- Crosses a laser cutter and carries two cutting heads on a linear rail. It moves front to back at 600 mm/s.
- Datum: machine middle (x), rail axis (y), beam underside (z).
- Supports: plates under both ends, x = ±945 to ±1075, on guides 1930 apart. M5 screws come from below at x = ±958 and ±1058, y = ±20.
- On top, at z = 55: a steel rail 1790 long, 2.6 kg, centred on x = -42, with M4 screws every 60. Belt stands sit at x = 940 and -990; a mirror base at the left end and a cable plate at x = 1092 screw down too. Past the rail's ends stand two buffers on M6 screws, at x = 868 and -952, y = -5; an M8 x 1 home switch screws in at x = -925, y = 25.
- Behind: two steel cable trays, 1.6 kg each. Their cables come in by the beam's open right end and leave through its rear at x = -50.
- Heads: about 1 kg each, with lenses of 50.8 focal length. Their parts come within 59 of the rail axis at the front.
- Cabinet inside: x = ±1183.
- Acceleration about 6.5 m/s²; focus must hold along the rail.
- 300 a year.

It must be light, stiff and full of threads. A hollow extrusion in 6063 puts metal where each is needed, and 300 lengths a year justify a die. I choose 70 x 55 mm, cut to 2220.

Side walls are 3.5 mm. The top is 7 mm, so the rail's M4 screws and the stands' M5 screws find enough thread without inserts; the bottom is 6 mm for the end plates' M5. The thin rear wall gets rivet nuts for the trays and a 24 mm hole for cables.

The beam weighs 1197 mm² x 2220 x 2.7 g/cm³ = 7.2 kg. Over 1930 mm, with I = 570 000 mm⁴, beam, rail and trays sag about 0.3 mm. Both heads at the middle add FL³/48EI, less than 0.1 mm. A head follows the whole sag as it moves, so its focus shifts by up to 0.4 mm between the rail's ends and its middle; a 50.8 mm lens has a depth of focus of about 1 mm, which covers that. It does not cover the bow of an ordinary extrusion, about 1 mm per metre or 2 mm over this length, which the rail would follow. Each length must therefore be pressed straight within 0.5 mm from end to end; with the sag that makes 0.9 mm at most. The front face lies 35 mm from the axis, 24 clear of the heads. The surface stays bare.

The part in FreeCAD (millimetres):

```python
"""Gantry beam."""

import FreeCAD as App
import Part
from FreeCAD import Vector
import math

UP = Vector(0, 0, 1)
DOWN = Vector(0, 0, -1)
FRONT = Vector(0, -1, 0)
SIDES = (1, -1)  # right, left
RIVET_NUT, RIVET_SINK = {4: (6.1, 9.5, 4.5), 5: (7.1, 11, 5.5)}, 1  # nuts for tube: hole, length once set, thread; depth of the countersink
RIVET_HOLE = {m: size[0] for m, size in RIVET_NUT.items()}
RAIL_W = 15
RAIL_PITCH = 60
BUFFER_D = 30
BUFFER_ASIDE = 5
REDUCTION_C = 80.2  # centres for a belt 285 long
STAND_T = 12
STAND_R = 20
STAND_SCREW = 11
STAND_GAP = 36
STAND_Y = (STAND_GAP + STAND_T) / 2
MOTOR_PLATE = 32  # half width of a stand round its motor
IDLER_OFF = 12  # from an idler's stand to the middle of its belt
GANTRY_Y, BEAM_L, BEAM_W, BEAM_H, BEAM_NOSE = 565, 2220, 70, 55, 8
BEAM_WALLS = (3.5, 6, 7)  # sides, bottom, top
BEAM_SCREWS = [(x, v) for x in (958, 1058) for v in (-20, 20)]
X_RAIL_X, X_RAIL_L = -42, 1790
X_SHAFT_X = 940
X_IDLER_X = -990
X_HOME = (-925, 25)
X_TRAY_X = (-510, 410)
X_TRAY_SCREWS = (-390, 0, 390)
BEAM_WAY = (-50, 20, 24)  # cables leave the beam here: x, height, diameter
CHAIN_PLATE_SCREWS = [(1092, -20), (1092, 20)]
SHELF_SCREWS = [(-1095, GANTRY_Y), (-1045, GANTRY_Y)]


def row(count, pitch):
    return [(k - (count - 1) / 2) * pitch for k in range(count)]


def outline(*corners):
    """A face at the beam's left end through square corners (y, z); the third number rounds that corner."""
    points = [Vector(-BEAM_L / 2, y, z) for y, z, r in corners]
    arcs = []
    for k, (y, z, r) in enumerate(corners):
        p = points[k]
        back = (points[k - 1] - p).normalize() * r
        ahead = (points[(k + 1) % len(points)] - p).normalize() * r
        middle = p + (back + ahead) * (1 - math.sqrt(0.5))
        arcs.append((p + back, middle, p + ahead))
    edges = []
    for k, arc in enumerate(arcs):
        edges.append(Part.Arc(*arc).toShape())
        edges.append(Part.LineSegment(arc[2], arcs[(k + 1) % len(arcs)][0]).toShape())
    return Part.Face(Part.Wire(edges))


def bores(body, points, d, depth, way=DOWN):
    """Cut holes that start at points and run along way."""
    return body.cut([Part.makeCylinder(d / 2, depth, Vector(*p), way) for p in points])


def rivet_holes(body, points, m, wall, way=DOWN):
    """Countersunk, so that the rivet nuts lie flush."""
    r = RIVET_HOLE[m] / 2
    body = bores(body, points, RIVET_HOLE[m], wall, way)
    return body.cut([Part.makeCone(r + RIVET_SINK, r, RIVET_SINK, Vector(*p), way) for p in points])


def rail_holes(length):
    return row(int((length - RAIL_W) // RAIL_PITCH) + 1, RAIL_PITCH)


def buffer_holes(length, side=1):
    """Along and across a rail, from its middle."""
    return [(x, side * BUFFER_ASIDE) for x in row(2, length + BUFFER_D)]


def stand_holes(half=STAND_R):
    return row(2, 2 * (half + STAND_SCREW))


X_STAND_FEET = (-STAND_R - STAND_SCREW, REDUCTION_C + MOTOR_PLATE + STAND_SCREW)


def beam_section():
    side, bottom, top = BEAM_WALLS
    w = BEAM_W / 2
    outer = outline((-w, 0, 1), (w, 0, 1), (w, BEAM_H, 1), (-w, BEAM_H, BEAM_NOSE))
    inner = outline((side - w, bottom, 2), (w - side, bottom, 2), (w - side, BEAM_H - top, 2), (side - w, BEAM_H - top, BEAM_NOSE - side))
    return outer.cut(inner).Faces[0]


X_IDLER_Y = IDLER_OFF + STAND_T / 2
BEAM_TAPS = {  # x, y on the beam's top
    "front stand": [(X_SHAFT_X + u, -STAND_Y) for u in stand_holes()], "motor stand": [(X_SHAFT_X + u, STAND_Y) for u in X_STAND_FEET],
    "idler stand": [(X_IDLER_X + u, X_IDLER_Y) for u in stand_holes()], "mirror shelf": [(x, y - GANTRY_Y) for x, y in SHELF_SCREWS], "chain plate": CHAIN_PLATE_SCREWS}
TRAY_NUTS = [(x + u, BEAM_W / 2, BEAM_H / 2) for x in X_TRAY_X for u in X_TRAY_SCREWS]

side, bottom, top = BEAM_WALLS
beam = beam_section().extrude(Vector(BEAM_L, 0, 0))
beam = bores(beam, [(X_RAIL_X + x, 0, BEAM_H) for x in rail_holes(X_RAIL_L)], 4, top)
beam = bores(beam, [(X_RAIL_X + x, y, BEAM_H) for x, y in buffer_holes(X_RAIL_L, -1)], 6, top)
beam = bores(beam, [(x, y, BEAM_H) for points in BEAM_TAPS.values() for x, y in points], 5, top + 2)
beam = bores(beam, [(*X_HOME, BEAM_H)], 8, top + 2)
beam = bores(beam, [(BEAM_WAY[0], BEAM_W / 2, BEAM_WAY[1])], BEAM_WAY[2], side, FRONT)
beam = bores(beam, [(s * x, v, 0) for s in SIDES for x, v in BEAM_SCREWS], 5, bottom, UP)
beam = rivet_holes(beam, TRAY_NUTS, 4, side, FRONT)

result = beam
Part.show(result)
```
